The cover closes the electronics head of a survey boat's outboard, to IP65. Heights are from the base plate's underside; y is forward from the steering axis.

The plate's inner face is at 5. Its outline runs from y = −150 to 98, 142 wide aft, tapering to 124 at y = −5 and straight from there, with corners of radius 8. A soft sponge gasket, 4 thick, lies along its edge and should be squeezed to 2.6. M4 screws come up through the plate at x = ±58, y = −138 and x = ±50, y = 86. Blocks on the plate, their outer faces 4.3 inside its edge, offer M3 threads at height 11 on both sides, at y = −95 and −18.

The battery, 75 wide, reaches height 133 with its straps, between y = −145 and 7. A satellite receiver and a modem must sit under the roof ahead of y = 50 and work through it. A stop button and a switch, both with M19 threads, go in the roof at x = ±19, y = 28. The button takes blows of 300 N. Sun, salt, 100 a year.

Radio has to pass, which rules out metal, and 100 a year with bosses and ribs inside suits sintered PA12. Paint seals its surface.

The outside follows the plate up to 138, which clears the battery. Walls and roof are 2 thick. Just above the gasket the wall is 4 thick over a height of 12, to keep the rim straight. A 1.2 skirt hides the gasket, and four lands 2.6 high set its squeeze. Corner bosses take M4 inserts and run out into the walls. Four 3.4 holes in the rim pass the M3 side screws. They open into the room above the gasket, so each screw needs a rubber sealing washer under its head; without them the cover misses IP65.

Both buttons sit in a channel across the roof, 38 wide: 4 thick, with two 3.5 ribs down to 14 below the top. Its ends run 35 down the side walls. As a beam 116 long, it sees 7.8 N m from 300 N on the stop button, or about 27 MPa at the button's hole.

The model, in CadQuery:

```python
"""Cover."""

import math
import cadquery as cq

HEAD_H = 138
HEAD_AFT = -150
HEAD_WAIST = -5
HEAD_FORE = 98
HEAD_WIDE = 71
HEAD_SLIM = 62
HEAD_R = 8
PLATE_T = 5
COVER_WALL = 4
COVER_SKIRT = 1.2
GASKET_SET = 2.6
COVER_SKIN, RIM_H, LAND_D = 2, 12, 8.4  # above its rim the cover is thinner; four lands set the gasket's squeeze
COVER_EDGE = 2
CORNER_SCREWS = [(58, -138), (50, 86)]
SIDE_SCREW_YS = (-95, -18)
SIDE_SCREW_Z = 11
STOP_AT = (19, 28)
SWITCH_AT = (-19, 28)
PANEL_HOLE = 19.2
BEAM_W, BEAM_H, BEAM_RIB, BEAM_PAD, BEAM_LEG = 38, 14, 3.5, 4, 35  # the buttons sit in a channel across the cover's roof, which takes a blow on the stop button down the walls


def both(spots): return [(hand * x, y) for x, y in spots for hand in (1, -1)]


def head_half(y): return HEAD_SLIM + (HEAD_WIDE - HEAD_SLIM) * max(HEAD_WAIST - y, 0) / (HEAD_WAIST - HEAD_AFT)


def head_outline(inset=0.0):
    half = [(HEAD_WIDE, HEAD_AFT), (HEAD_SLIM, HEAD_WAIST), (HEAD_SLIM, HEAD_FORE)]
    points = half + [(-x, y) for x, y in reversed(half)]
    plan = cq.Wire.makePolygon([cq.Vector(x, y, 0) for x, y in points], close=True)
    plan = plan.fillet2D(200, cq.Workplane(obj=plan).vertices("not (<Y or >Y)").vals())
    plan = plan.fillet2D(HEAD_R, cq.Workplane(obj=plan).vertices("<Y or >Y").vals())
    return plan.offset2D(-inset)[0] if inset else plan


def head_block(z, height, inset=0.0):
    outline = head_outline(inset).moved(cq.Location((0, 0, z)))
    return cq.Workplane("XY", origin=(0, 0, z)).add(outline).toPending().extrude(height)


SIDE_LEAN = math.degrees(math.atan((HEAD_WIDE - HEAD_SLIM) / (HEAD_WAIST - HEAD_AFT)))


def side_places():
    """On the cover's outside at each side screw, x pointing out."""
    return [
        cq.Location(cq.Vector(hand * head_half(y), y, 0), cq.Vector(0, 0, 1), 90 - hand * (90 - SIDE_LEAN))
        for y in SIDE_SCREW_YS
        for hand in (1, -1)
    ]


RIM_Z = PLATE_T + GASKET_SET

outer = head_block(PLATE_T, HEAD_H - PLATE_T).faces(">Z").edges().chamfer(COVER_EDGE)
rebate = head_block(PLATE_T, GASKET_SET, COVER_SKIRT)
mouth = head_block(RIM_Z, RIM_H, COVER_WALL)
room = (
    head_block(RIM_Z + RIM_H, HEAD_H - COVER_SKIN - RIM_Z - RIM_H, COVER_SKIN)
    .faces(">Z").edges().chamfer(COVER_EDGE)
)
cover = outer.cut(rebate).cut(mouth).cut(room)

beam = (
    cq.Workplane("XY", origin=(0, STOP_AT[1], HEAD_H - COVER_SKIN - BEAM_LEG))
    .box(2 * HEAD_SLIM - COVER_SKIN, BEAM_W, BEAM_LEG, centered=(True, True, False))
)
arch = (
    cq.Workplane("XY", origin=(0, STOP_AT[1], -BEAM_H))
    .box(2 * (HEAD_SLIM - COVER_WALL), BEAM_W, HEAD_H, centered=(True, True, False))
    .edges("|Y").fillet(COVER_EDGE)
)
channel = (
    cq.Workplane("XY", origin=(0, STOP_AT[1], HEAD_H - BEAM_PAD - BEAM_H))
    .box(2 * (HEAD_SLIM - COVER_WALL - COVER_EDGE - 1), BEAM_W - 2 * BEAM_RIB, BEAM_H, centered=(True, True, False))
    .edges("|Z").fillet(3)
)
cover = cover.union(beam.cut(arch)).cut(channel)

for x, y in both(CORNER_SCREWS):  # bosses that run out into the corners
    sections = [
        cq.Sketch().rect(wide, wide).vertices().fillet(wide * 0.375).reset()
        .moved(cq.Location((x + math.copysign(out, x), y + math.copysign(out, y), RIM_Z + z)))
        for z, wide, out in ((0, 17, 2), (10, 17, 2), (34, 2, 9))
    ]
    cover = cover.union(cq.Workplane("XY").placeSketch(*sections).loft(ruled=True))

corners = cq.Workplane("XY", origin=(0, 0, PLATE_T)).pushPoints(both(CORNER_SCREWS))
cover = cover.union(corners.circle(LAND_D / 2).extrude(GASKET_SET))
cover = cover.cut(
    cq.Workplane("XY", origin=(0, 0, PLATE_T)).pushPoints(both(CORNER_SCREWS)).circle(2.5).extrude(9)
)

side_hole = cq.Workplane("YZ", origin=(0, 0, SIDE_SCREW_Z)).circle(1.7).extrude(5, both=True).val()
for place in side_places():
    cover = cover.cut(cq.Workplane(obj=side_hole.moved(place)))

cover = cover.cut(
    cq.Workplane("XY", origin=(0, 0, HEAD_H))
    .pushPoints([STOP_AT, SWITCH_AT])
    .circle(PANEL_HOLE / 2)
    .extrude(-BEAM_PAD)
)

result = cover
```
